Background: a 5 mm steel rod from a car door's outside handle ends in the latch's opening lever. This part joins the two so that they neither come apart nor rattle.

Requirements, from the hole's axis and the lever's rear face:
- The lever is 2 mm thick with a 6.8 mm hole.
- The rod passes through the hole, turns square behind the lever and runs on parallel to it, its axis 8.2 mm from the rear face. Its bend has a 6 mm centreline radius.
- The rod pushes sideways on the hole with up to 150 N.
- The part goes into the lever first, by hand, from behind. The rod follows. No tools.
- The rod must be able to turn in the hole as the lever swings.
- Damp, 100,000 operations. 200,000 a year.

Snapping in by hand and letting a rod turn without grease both suit acetal, injection moulded in one piece.

A bush with a 5.2 mm bore lines the hole. Two crossed slits, 1.2 mm wide, split it into four fingers. Each has a barb that stands 0.3 mm beyond the hole's edge and snaps out in front of the lever. The fingers widen slightly towards the barbs, so they press on the hole and take up the play. The rod pushes towards a slit, so its 150 N bears on (5 - 1.2) x 2 mm, still only 20 MPa.

Behind the lever an arm reaches 15 mm along the rod, past its bend. Its last 4 mm are two jaws with a 4.2 mm gap, flared at the opening. The 5 mm rod spreads them, drops into a round seat and is held there, so it cannot slide back out of the hole.

The part in FreeCAD (millimetres):

```python
"""Rod clip. Four barbed fingers that snap into the lever and press on its hole, and jaws that snap over the rod, which runs along x; z = 0 is the lever's rear face"""

import math

import FreeCAD as App
import Part
from FreeCAD import Vector

T = 2
DRAFT = 0.6
BACK = -15
REAR = BACK - T
LEVER_Z = REAR - 1.8
ROD_HOLE = 6.8
ROD_D = 5
ROD_Z = -29
CLIP_L, CLIP_W, CLIP_ROOT, CLIP_BACK, CLIP_BORE, JAW_L, JAW_GAP, BARB, SLIT = 15, 8.2, -1.6, -3, ROD_D + 0.2, 4, 4.2, 0.3, 1.2


def wire(points):
    return Part.makePolygon(points + points[:1])


def jaw_opening(length):
    """The rod's seat between the clip's jaws, and its lead-in."""
    seat, jaw = ROD_Z - LEVER_Z + T, JAW_GAP / 2
    x = CLIP_L - JAW_L
    low, high = seat + 3.7, CLIP_BACK - 0.1
    rod = Part.makeCylinder(ROD_D / 2, length, Vector(x, 0, seat), Vector(1, 0, 0))
    window = Part.makeBox(length, ROD_D, high - low, Vector(x, -ROD_D / 2, low))
    profile = [(-jaw, seat), (jaw, seat), (jaw, seat - 1.7), (jaw + 0.8, seat - 3), (-jaw - 0.8, seat - 3), (-jaw, seat - 1.7)]
    lead_in = Part.Face(wire([Vector(x, y, z) for y, z in profile])).extrude(Vector(length, 0, 0))
    return rod.fuse(lead_in).fuse(window)


def clip_slits(top):
    length = ROD_HOLE + 1
    slit = Part.makeBox(length, SLIT, top - CLIP_ROOT, Vector(-length / 2, -SLIT / 2, CLIP_ROOT))
    return slit.fuse(slit.rotated(Vector(0, 0, 0), Vector(0, 0, 1), 90)).removeSplitter()


tips, bush = ROD_Z - LEVER_Z + T - 3, ROD_HOLE / 2 + 0.1


def side_profile(inset):
    """The clip's side view, with every edge moved into the material by the inset."""
    i = inset
    return [
        (-6 + i, -0.1 - i), (-4.6 - i, -0.1 - i), (-4.6 - i, CLIP_ROOT - i), (4.6 + i, CLIP_ROOT - i),
        (4.6 + i, -0.1 - i), (6 - i, -0.1 - i), (6 - i, CLIP_ROOT - i), (CLIP_L - i, CLIP_ROOT - i),
        (CLIP_L - i, tips + i), (CLIP_L - JAW_L + i, tips + i), (CLIP_L - JAW_L + i, CLIP_BACK + i), (-6 + i, CLIP_BACK + i),
    ]


finger_profile = [(0, CLIP_ROOT - 0.5), (0, T + 1.8), (bush - 0.4, T + 1.8), (ROD_HOLE / 2 + BARB, T + 0.5), (ROD_HOLE / 2 + BARB, T + 0.1), (bush, T + 0.1), (ROD_HOLE / 2, 0), (ROD_HOLE / 2, CLIP_ROOT - 0.5)]
fingers = Part.Face(wire([Vector(x, 0, z) for x, z in finger_profile])).revolve(Vector(0, 0, 0), Vector(0, 0, 1), 360)

# Each half narrows by the draft from the middle to its side
middle = wire([Vector(x, 0, z) for x, z in side_profile(0)])
side = wire([Vector(x, -CLIP_W / 2, z) for x, z in side_profile(CLIP_W / 2 * math.tan(math.radians(DRAFT)))])
half = Part.makeLoft([middle, side], True, True)

bore = Part.makeCylinder(CLIP_BORE / 2, T + 4 - CLIP_BACK, Vector(0, 0, CLIP_BACK - 1))

clip = (
    half.fuse(half.mirror(Vector(0, 0, 0), Vector(0, 1, 0)))
    .fuse(fingers)
    .cut(jaw_opening(JAW_L))
    .cut(clip_slits(T + 2))
    .cut(bore)
    .removeSplitter()
)

result = clip
Part.show(result)
```
